Hinge pin for the pressing lever of a hand tube bender. It is held at one end only, in a flat steel link.

Sizes from the link's front face:
- Link: 8 mm thick, with a 9 mm hole countersunk to 9.5 mm at the front.
- Lever boss: 12 mm reamed bore, 27.5 mm from the link to its front face; 0.06 mm of paint adds to that. The bore's mouth is chamfered to 12.8 mm, and the boss is 18 mm across.
- The lever must turn freely, with 0.05 to 0.15 mm of play on the diameter, and never come off.
- Behind the link there is 2.5 mm of room.

Loads: 1,150 N across the pin, 9 mm in front of the link, or 21 mm with a hard 5/16 inch tube; separately, 2.1 kN of shear at the link's face.

It works greased, on wet sites. 50,000 a year; no turning capacity.

With no turning, the pin is a shoulder rivet, cold headed from C10C steel and zinc plated.

The journal is 11.9 mm across, 0.1 mm under the bore, and 27.9 mm long. That leaves 0.34 mm of end play over the painted boss, so fixing the pin cannot clamp the lever. A 16 mm head holds the boss.

The shoulder seats on a ring of the link between 9.5 and 11.9 mm, about 40 mm². It takes the riveting force while the tail is rolled to a 12.5 mm rim, 1.6 mm high, inside the 2.5 mm of room. A 6 mm hollow lets it roll over easily, and stops 7 mm behind the shoulder, which leaves the loaded section solid.

There the moment is 1,150 N × 9 mm = 10.4 N m, or 145 MPa on 9 mm diameter. At 21 mm it is about 340 MPa, which must be tested. Shear is 2.1 kN on 64 mm², 33 MPa.

The part in CadQuery (millimetres):

```python
"""Shoe pin."""

import cadquery as cq

FACE_EDGE = 0.6
BORE = 12
HUB_H = 1
BOSS_H = 26.5
LINK_T = 8
HEAD_D, HEAD_H, HEAD_CHAMFER, END_PLAY = 16, 3.4, 1, 0.4
JOURNAL = BORE - 0.1
TAIL = 9
PIN_FILLET = 0.3
RIVET_D, RIVET_H, RIVET_ROUND, RIVET_BORE, RIVET_FLOOR = 12.5, 1.6, 1.2, 6, 7


def outline(corners):
    """A sketch from corners (x, y, radius), listed anticlockwise."""
    points = [c[:2] for c in corners]
    face = cq.Sketch().polygon(points + points[:1])
    for x, y, radius in corners:
        if radius:
            face = face.reset().vertices(cq.selectors.NearestToPointSelector((x, y, 0))).fillet(radius)
    return face.reset()


def pin_section(boss, tail, tail_l):
    """Half section of a semi-tubular shoulder rivet for a boss of that height."""
    seat = HUB_H + boss + END_PLAY
    top = seat + HEAD_H
    return [(0, -RIVET_FLOOR, 0), (RIVET_BORE / 2, -RIVET_FLOOR, FACE_EDGE), (RIVET_BORE / 2, -tail_l, 0), (tail / 2, -tail_l, 0),
            (tail / 2, 0, PIN_FILLET), (JOURNAL / 2, 0, 0), (JOURNAL / 2, seat, PIN_FILLET), (HEAD_D / 2, seat, PIN_FILLET),
            (HEAD_D / 2, top - HEAD_CHAMFER, 0), (HEAD_D / 2 - HEAD_CHAMFER, top, 0), (0, top, 0)]


boss = BOSS_H

pin = (
    cq.Workplane("XZ")
    .placeSketch(outline(pin_section(boss, TAIL, LINK_T)))
    .revolve(360, (0, 0, 0), (0, 1, 0))
)
rivet = (
    cq.Workplane("XY", origin=(0, 0, -LINK_T))
    .circle(RIVET_D / 2)
    .circle(RIVET_BORE / 2)
    .extrude(-RIVET_H)
)
pin = pin.union(rivet).faces("<Z").edges().fillet(RIVET_ROUND)

result = pin
```
